Between a gear motor and the sealed output shaft of a pool robot's drive, this part carries 3 N m, and 4.5 N m at peak, at 60 rpm in both directions. Distances count from the gearbox's face. The motor's 8 mm shaft ends at 20 mm and has two flats, 6 mm apart, from 5 mm onward. The output shaft, of stainless steel 316, faces it with a tang from 21 to 26.6 mm, an 11.6 mm round with two flats 5 mm apart. The axes are parallel but may be 0.5 mm apart. A bearing begins at 27 mm, and the surrounding bore is 20.6 mm. For service, the motor must pull straight out without a tool on this joint. The space is dry; 20,000 a year.

A rigid sleeve would force the 0.5 mm of offset into the bearings, and a set screw would be out of reach. An Oldham coupling solves both: it slides one way on the flats and the other way on the tang, and both joints simply plug together.

It is a 17 mm round, 20.6 mm long. The hole is 6.1 mm across the flats and 9.2 mm the other way, so the shaft can shift by 0.6 mm. The slot for the tang is 5.1 mm wide, 6 mm deep and open at both sides.

The hole cuts away the slot's middle, so the tang bears only near its ends, on about 2.2 × 4.6 mm each. At peak that is 4,500 / 8.3 / 10 = 54 MPa. With the axes 0.5 mm apart and the coupling back against the end of the flats, one end keeps only 1.7 × 4 mm, and the pressure there reaches 4,500 / 8.3 / 6.8 = 80 MPa. That is too much for lasting wear in plastic. Steel carries it easily, but would gall on the stainless tang if it slid dry, so both joints must be greased at assembly.

All features run along the axis or across one end, so it can be pressed and sintered without machining. The two shafts keep it in place.

CAD program (FreeCAD, mm):

```python
"""Coupling. It slides along X on the gearbox shaft's flats, and along Y on the output shaft's tang. Z points to the output shaft, and z = 0 lies 13 mm out from the gearbox's face."""

import FreeCAD as App
import Part
from FreeCAD import Vector

TANG_T = 5
COUPLING_D, COUPLING_H, COUPLING_PLAY = 17, (-7.4, 7.2, 13.2), 0.6  # an Oldham coupling: its back, the floor of its slot and its front
COUPLING_FIT = 0.1  # over the flats and over the tang
MOTOR_SHAFT, MOTOR_FLATS = (8, 20), (6, 15)

back, floor, front = COUPLING_H
half = (TANG_T + COUPLING_FIT) / 2
high = front - back
coupling = Part.makeCylinder(COUPLING_D / 2, high, Vector(0, 0, back))

length = MOTOR_SHAFT[0] + 2 * COUPLING_PLAY
width = MOTOR_FLATS[0] + COUPLING_FIT
bore = Part.makeBox(length, width, high, Vector(-length / 2, -width / 2, back))
bore = bore.makeFillet(1.2, [e for e in bore.Edges if e.BoundBox.ZLength > high / 2])
coupling = coupling.cut(bore)

points = [(-half, floor), (half, floor), (half, front - 0.6), (half + 0.6, front), (-half - 0.6, front), (-half, front - 0.6)]
profile = Part.makePolygon([Vector(x, -COUPLING_D, z) for x, z in points + points[:1]])
slot = Part.Face(profile).extrude(Vector(0, 2 * COUPLING_D, 0))
coupling = coupling.cut(slot).removeSplitter()

result = coupling
Part.show(result)
```
